Four lead-acid blocks, each 151 x 65 x 94 and 2.5 kg, must slide in and out of a rack case as one cartridge, pulled by hand. They lie on their sides, 65 high, in two rows of two, with the lids facing each other 13 mm apart; foam takes 3 mm of the length, and double-sided tape holds the blocks to the cartridge's floor. A lead leaves in front through a bushing for a 14 mm hole, on the middle line, 40.3 above the bay's floor.

From that floor and the bay's back wall: the bay is 204.3 wide, with 67.8 of height under the front rail. A removable cover closes it 345.4 in front of the back wall, and it must hold the cartridge in with about 1 mm of play. Plugs stand at one front corner, reaching out to 323.4, and fingers must get at them. The same cartridge has to fit the mirrored bay. Indoors; 8,000 a year.

The blocks fill 201 mm of a 204.3 mm bay, so walls must be thin. I use 0.91 mm galvanised sheet, punched and bent: the tray is 203 wide, 66 high and slides on bare zinc. Everything is symmetrical about the middle, so it suits both bays.

The front wall folds forward into a grip, 90 wide with a 14 mm lip turned down for the fingers. It ends 1 mm behind the cover, so the cover holds the cartridge without another part. After its first 5 mm the grip narrows from 199 to 150, which leaves the corners open for reaching the plugs. The grip and its lip are 0.91 mm sheet, just where fingers pull and reach, and square-cut edges and corners there can cut. Their corners are therefore rounded to 2 mm, and all the tray's edges are deburred on the flat blank, before bending.

Pulling would unfold the front wall. Ears from the side walls therefore wrap 9 mm round the outside of both end walls and take the load, with no welding. The rear ears also meet the bay's back wall. A floor rib 2 high and 12 wide at its foot keeps the two rows apart, and a 14 mm hole takes the bushing.

CAD program (build123d, mm):

```python
"""Tray.

The origin is on the bay's floor, in the middle of the front wall's outer face; y runs back, to the bay's back wall at 307.9.
FRONT and TRAY_Y count from the front of the whole case, and NOSE_Z from its underside.
"""

from build123d import *

DEPTH = 500
T, THIN = 1.21, 0.91  # sheet of the case and of the tray, bent at a radius of one thickness
FRONT = 32  # the cover's back face
LIP = 14
BLOCK_L = 151
GAP = 13
PAD_T = 3
TRAY_Y = 69.5
TRAY_W = 203
TRAY_H = 66
GRIP_H = 64
END_PLAY = 1
TRAY_L, EAR_GAP = 2 * BLOCK_L + PAD_T + 2 * THIN, 0.2
NOSE_Z = 41.5
LEAD_Z = NOSE_Z - T
BUSH = 14
BACKWARD = Rot(-90, 0, 0)


def block(x, y, z, mode=Mode.ADD):
    """A box between the given faces."""
    with Locations((min(x), min(y), min(z))):
        Box(*(abs(b - a) for a, b in (x, y, z)), align=Align.MIN, mode=mode)


def strip(plane, points, start, end, t=T):
    """Sheet folded along its middle line, from start to end along the plane's normal."""
    with BuildPart() as p:
        with BuildSketch(plane.offset(start)):
            with BuildLine():
                FilletPolyline(*points, radius=1.5 * t)
            trace(line_width=t)
        extrude(amount=end - start, dir=plane.z_dir)
    add(p.part)


def holes(places, d, depth=T):
    with Locations(*places):
        Cylinder(d / 2, 2 * depth, mode=Mode.SUBTRACT)


def ribs(places, size, h, t=T):
    """Ribs embossed in sheet, with a top of this size and flanks of 45 degrees."""
    for depth, mode in ((0, Mode.ADD), (t, Mode.SUBTRACT)):
        with BuildPart() as p:
            with BuildSketch(Plane.XY.offset(-depth)):
                RectangleRounded(size[0] + 2 * h, size[1] + 2 * h, 1 + h)
            extrude(amount=h, taper=45)
        with Locations(*places):
            add(p.part, mode=mode)


def on_rear(x, z, y=DEPTH):
    return Pos(x, y, z) * BACKWARD


m, x, reach = THIN / 2, (TRAY_W - THIN) / 2, FRONT + END_PLAY + THIN / 2 - TRAY_Y
flat = TRAY_W / 2 - 2 * THIN
with BuildPart() as p:
    strip(Plane.XZ, [(-x, TRAY_H), (-x, m), (x, m), (x, TRAY_H)], 2 * THIN - TRAY_L, -2 * THIN, THIN)
    strip(Plane.YZ, [(-5, GRIP_H), (m, GRIP_H), (m, m), (TRAY_L - m, m), (TRAY_L - m, TRAY_H)], -flat, flat, THIN)
    block((-75, 75), (-18, -4), (GRIP_H - m, GRIP_H + m))  # narrow at its ends, where fingers reach the plugs
    strip(Plane.YZ, [(reach, GRIP_H - 14), (reach, GRIP_H), (-LIP, GRIP_H)], -45, 45, THIN)
    for s in (-1, 1):  # ears round the end walls take the pull on the grip, and round the corners
        for root, y in ((LIP, -m - EAR_GAP), (TRAY_L - LIP, TRAY_L + m + EAR_GAP)):
            strip(Plane.XY, [(s * x, root), (s * x, y), (s * (x - 9), y)], 4, GRIP_H - 3, THIN)
    holes([on_rear(0, LEAD_Z, 0)], BUSH)
    ribs([Pos(0, TRAY_L / 2, THIN)], (GAP - 5, 270), 2, THIN)  # keeps the two rows of blocks apart
    # Corners of the grip and its lip, rounded for the fingers; all edges are deburred on the flat blank
    fillet([e for e in p.edges() if e.center().Y < -4 and e.length < 1], 2)

result = p.part
```
